A robot's turning sensor head has a fixed base and a removable cover. We need the base's upright flank, one on the left and one on the right. Measure x rearward from the pan axis and z up from the underside of the base plate.

- Base plate: 3 mm thick, starting at x −36.5, with slots for this part at x −22 to −10 and 10 to 22.
- A 3 mm cross plate carries the sensor at x −33.5 to −30.5. Its tab enters the flank at z 12.5 to 22.5.
- The cover slides down over the outside. Its top's underside is at z 32 and its back wall starts at x 31.5.
- Two 2.2 mm self-tapping screws hold each side of the cover, at x −24.5 and 23.5, z 7.5. A strip behind the flank, z 3 to 12, adds to their grip.
- The whole head weighs about 60 g and starts and stops quickly.

The flank joins three things: the base plate, the sensor's cross plate and the cover. With only 60 g to carry, a 3 mm MDF sheet is ample, and the laser cuts the whole outline with its slot.

Two 12 mm tabs go down through the base plate. They are spread either side of the pan axis, so the jerk of each start and stop is shared between them.

The sheet rises to z = 32, where the cover's top rests on it, and ends at x = 31.3, 0.2 mm short of the cover's back wall. The slot for the cross plate has 0.2 mm of play and leaves 2.9 mm of sheet in front of it.

The cover screws get 1.7 mm pilot holes. They run on into the strip behind, since 3 mm of MDF alone would wear out after a few openings.

The model, in build123d:

```python
"""Head cheek: the flank, drawn flat for the laser, so y here is the brief's z."""

from build123d import *

CUT = Mode.SUBTRACT
T = 3  # MDF
PLAY = 0.2  # of a tab in its slot
PILOT = 1.7
HEAD_TOP = 35
HEAD_FLOOR_X = (-36.5, 34.5)
HEAD_BACK_X = 31.5
HEAD_SCREWS_X, HEAD_SCREW_Z = (-24.5, 23.5), 7.5
CHEEK_TABS = [(-22, -10), (10, 22)]
SENSOR_PLATE_X, SENSOR_TAB = -33.5, (12.5, 22.5)


def patch(xs, ys, mode=Mode.ADD):
    """A rectangle between two x and two y."""
    with Locations((sum(xs) / 2, sum(ys) / 2)):
        Rectangle(abs(xs[1] - xs[0]), abs(ys[1] - ys[0]), mode=mode)


def tab_slot(xs, ys):
    """The slot for a tab that fills xs by ys."""
    with Locations((sum(xs) / 2, sum(ys) / 2)):
        Rectangle(abs(xs[1] - xs[0]) + PLAY, abs(ys[1] - ys[0]) + PLAY, mode=CUT)


def holes(d, *places):
    with Locations(*places):
        Circle(d / 2, mode=CUT)


def sheet(start):
    return start, start + T


with BuildPart() as cheek:
    with BuildSketch():
        patch((HEAD_FLOOR_X[0], HEAD_BACK_X - PLAY), (T, HEAD_TOP - T))
        for tab in CHEEK_TABS:
            patch(tab, sheet(0))
        tab_slot(sheet(SENSOR_PLATE_X), SENSOR_TAB)
        holes(PILOT, *[(x, HEAD_SCREW_Z) for x in HEAD_SCREWS_X])
    extrude(amount=T)

result = cheek.part
```
